- Job: one of a pair that carries the idler's axle at the front of a crawler's beam and lets it slide to tension the track.
- Datum: the last road wheel's axis; x forward, z up.
- Beam: steel box, 60 wide. The fork joins the outside of its web, which ends at x 115 and there spans z -18 to 74.
- Road wheel: 140 diameter, turning in the fork's own plane.
- Axle: 30 diameter, at z 57. It works at x 208, goes back to 167 and forward to 248. The idler arrives from the front, complete with its axle.
- Idler: 193 diameter. The track on its rim must clear the fork with the axle right back.
- A jack screw's lug is welded on at x 74 to 86, z 40 to 74.
- Loads per fork: 2.6 kN rearward through the lug; 0.8 kN upward at the axle.
- Outdoors, in mud. 400 a year.

Everything here lies in one plane, so I cut the fork from 6 mm S235 plate by laser and weld it to the web. It is powder coated with the beam.

The slot is 30.4 wide and open at the front, because the idler comes in whole. Its round end stops the axle at x 167. With the axle there, the rim's front is at 263.5, so I end the fork at 258.

The head is 74 high, which leaves an arm of 21.8 above and below the slot. The upper arm takes the upward push. With the axle at x 248 the lever is 81 mm, and 0.8 kN × 81 / 475 mm³ gives 136 MPa, well under the steel's 235.

At the root I cut an arc of 78 radius round the road wheel, 8 mm clear of its tread. The plate ahead of the arc overlaps the web and gives the weld its length.

The part in build123d (millimetres):

```python
"""Idler fork. Its tips stay inside the idler's rim when that is drawn right back.

Here y is up, and the last road wheel's axis lies at x 440, y 100.
"""

from build123d import *

BELT_T = 16
TREAD_H = 14
STATIONS, WHEEL_PITCH, WHEEL_FIRST = 6, 188, -500
WHEEL_D = 140
WHEEL_Z = TREAD_H + BELT_T + WHEEL_D / 2
WHEEL_XS = [WHEEL_FIRST + k * WHEEL_PITCH for k in range(STATIONS)]
BEAM_H = 120
BEAM_T = 3
BEAM_Z = 60
BEAM_WEB = (-640, 555)
BEAM_TOP = BEAM_Z + BEAM_H
FORK_T = 6
FORK_FRONT = 698
FORK_H = 74
FORK_ROOT = 45
FORK_GAP = 8
SLOT_X, SLOT_L, SLOT_W = 667, 142, 22
IDLER_Z = 157
SHAFT_D = 30


def holes(d, places):
    """A sketch of round holes."""
    with BuildSketch(mode=Mode.PRIVATE) as pattern:
        with Locations(*places):
            Circle(d / 2)
    return pattern.sketch


def rounded(corners):
    """A sketch from corners (x, y) or (x, y, radius)."""
    with BuildSketch(mode=Mode.PRIVATE) as shape:
        with BuildLine():
            Polyline(*[c[:2] for c in corners], close=True)
        make_face()
        for c in corners:
            if len(c) == 3:
                fillet(shape.vertices().sort_by_distance((c[0], c[1], 0))[0], c[2])
    return shape.sketch


z0, z1, root, high = IDLER_Z - FORK_H / 2, IDLER_Z + FORK_H / 2, WHEEL_XS[-1] + FORK_ROOT, BEAM_TOP - 2 * BEAM_T
with BuildPart() as fork:
    with BuildSketch():
        add(rounded([(root, WHEEL_Z), (BEAM_WEB[1], WHEEL_Z), (SLOT_X - SLOT_L / 2, z0), (FORK_FRONT, z0, 12), (FORK_FRONT, z1, 12), (BEAM_WEB[1], z1), (root, high)]))
        add(holes(WHEEL_D + 2 * FORK_GAP, [(WHEEL_XS[-1], WHEEL_Z)]), mode=Mode.SUBTRACT)
        with Locations((FORK_FRONT, IDLER_Z)):  # open at the front, so that the idler slides in whole
            SlotCenterToCenter(2 * (FORK_FRONT - SLOT_X) + SLOT_L - SLOT_W, SHAFT_D + 0.4, mode=Mode.SUBTRACT)
    extrude(amount=FORK_T)

result = fork.part
```
